- This piece heads a tripod. It joins three folding legs to a fixed upright tube, and clamps a second tube that slides inside the first.
- Datum: the upright's axis, and the plane of the leg hinges (height 0).
- Fixed tube: 60 mm outside, 57 mm inside, ending at +8 mm.
- Sliding tube: 50 mm outside. The head it carries has a 62 mm flange that comes down to rest at +36 mm.
- A ring of 56.4 mm on the sliding tube must be stopped at +8 mm when the tube is fully raised.
- Legs: three 25 mm square tubes, 120 degrees apart, on M6 hinge bolts 64 mm from the axis. They swing from upright to 22 degrees outward.
- Loads: 400 N down the sliding tube, 215 N from any one leg.
- Clamping is by hand, without tools, outdoors.
- Quantity: 100 a year.

Forks, tube seat and clamp must share one axis, so all are milled from one aluminium block. At 100 a year a casting would need a pattern and still have to be bored.

The lower 26 mm is a three-armed star. Each arm is slotted 25.4 mm wide, for the leg and its coating, between ears 7 mm thick.

A 60.2 mm bore, 21 mm deep, takes the fixed tube with room for glue. Above it the bore narrows to 50.4 mm, and that step stops the ring.

The neck is 62 mm across, like the flange that rests on it. A 3 mm slit opens it lengthwise. A cross cut frees its slit half from the star, which would otherwise hold it stiff. One M6 hand screw closes it: taken as a thin hoop with a friction of 0.15, the neck holds 400 N on the tube with about 420 N in the screw. One ear is drilled and the other tapped, so no loose nut is needed.

The model, in FreeCAD:

```python
"""Leg collar. Three forks for the legs, and above them the slit neck that clamps the inner column.

The solid stands on z = 0, the star's underside; the brief's height 0, the plane of the leg hinges, is at z = 13.
"""

from math import cos, hypot, radians, sin

import FreeCAD as App
import Part
from FreeCAD import Vector

CLEAR = {2: 2.4, 3: 3.4, 4: 4.5, 5: 5.5, 6: 6.6, 6.35: 6.8, 8: 9}
BOND = 0.2
TUBE_PLAY = 0.4  # room on the diameter where a drawn and coated tube slides
LEAD_IN = 0.5
LEG_SIZE = 25
HINGE_R, HINGE_Z, EAR, EAR_R = 64, 835, 7, 77
LEG_GAP = LEG_SIZE + 0.4
STAR_T, STAR_D, STAR_SLOT_R, NECK_D, NECK_BEARING = 26, 76, 38, 62, -134  # the clamp's handle turns between two forks
STAR_Z = HINGE_Z - STAR_T / 2
COLUMN, INNER_COLUMN = (60, 1.5), (50, 1.5)
CLAMP_L = 18
SLIT = 3
CROSS_SLIT = 2
LUG_W, LUG_SCREW, LUG_TIP, LUG_FILLET, SLIT_SHORT = 22, 7.5, 14, 5, 4
CLAMP_TOP = STAR_Z + STAR_T + 1 + CLAMP_L + 2 * CROSS_SLIT
COLUMN_TOP = STAR_Z + 21
O = Vector(0, 0, 0)
Z = Vector(0, 0, 1)
THIRDS = (0, 120, 240)


def polar(r, angle, z=0):
    return Vector(r * cos(radians(angle)), r * sin(radians(angle)), z)


def uprights(shape):
    return [e for e in shape.Edges if e.BoundBox.ZLength > 1]


def rounded(x, length, width, height, radius):
    """A block from x along +x, with its upright edges rounded."""
    block = Part.makeBox(length, width, height, Vector(x, -width / 2, 0))
    return block.makeFillet(radius, uprights(block))


def cross_hole(spot, along, d, width):
    return Part.makeCylinder(d / 2, 2 * width, spot - along * width, along)


def seat(spot, along, d, depth):
    """A bore with a lead-in at the mouth."""
    bore = Part.makeCylinder(d / 2, depth, spot, along)
    return bore.fuse(Part.makeCone(d / 2 + LEAD_IN, d / 2, LEAD_IN, spot, along))


def lug_ring(d, height):
    """A ring of diameter d with a pinch lug toward +x."""
    r = d / 2
    ring = Part.makeCylinder(r, height).fuse(rounded(0, r + LUG_TIP, LUG_W, height, 2)).removeSplitter()
    roots = [e for e in uprights(ring)
             if abs(abs(e.CenterOfMass.y) - LUG_W / 2) < 0.01 and r / 2 < e.CenterOfMass.x < r + 0.01]
    return ring.makeFillet(LUG_FILLET, roots)


def pinch(part, d, z0, z1, screw, turn=0):
    """Slits the lug from z0 to z1, and drills one ear and taps the other for an M6 screw."""
    out, across = polar(1, turn), polar(1, turn + 90)
    slit = Part.makeBox(d, SLIT, z1 - z0, Vector(0, -SLIT / 2, z0)).rotated(O, Z, turn)
    spot = out * (d / 2 + LUG_SCREW) + Z * screw
    part = part.cut(slit)
    part = part.cut(Part.makeCylinder(CLEAR[6] / 2, LUG_W, spot, -across))
    return part.cut(Part.makeCylinder(6 / 2, LUG_W, spot, across))


def star(d, reach, width, root, height):
    """A ring with three arms."""
    arm = rounded(0, reach, width, height, 2)
    body = Part.makeCylinder(d / 2, height).multiFuse([arm.rotated(O, Z, turn) for turn in THIRDS]).removeSplitter()
    roots = [e for e in uprights(body) if abs(hypot(e.CenterOfMass.x, e.CenterOfMass.y) - d / 2) < 0.01]
    return body.makeFillet(root, roots)


height, slit_z = CLAMP_TOP - STAR_Z, STAR_T + 1

collar = star(STAR_D, EAR_R, LEG_GAP + 2 * EAR, 7, STAR_T)
for turn in THIRDS:
    collar = collar.cut(rounded(STAR_SLOT_R, EAR_R, LEG_GAP, STAR_T, 7).rotated(O, Z, turn))
    collar = collar.cut(cross_hole(polar(HINGE_R, turn, STAR_T / 2), polar(1, turn + 90), CLEAR[6], LEG_GAP))

neck = lug_ring(NECK_D, height - STAR_T).translated(Z * STAR_T).rotated(O, Z, NECK_BEARING)
collar = collar.fuse(neck).removeSplitter()
collar = collar.cut(seat(Z * height, -Z, INNER_COLUMN[0] + TUBE_PLAY, height))
collar = collar.cut(seat(O, Z, COLUMN[0] + BOND, COLUMN_TOP - STAR_Z))

cross_slit = Part.makeBox(NECK_D, 2 * NECK_D, slit_z + CROSS_SLIT - STAR_T, Vector(SLIT_SHORT, -NECK_D, STAR_T))
collar = collar.cut(cross_slit.rotated(O, Z, NECK_BEARING))
collar = pinch(collar, NECK_D, slit_z, height, height - CLAMP_L / 2, turn=NECK_BEARING)

result = collar.removeSplitter()
Part.show(result)
```
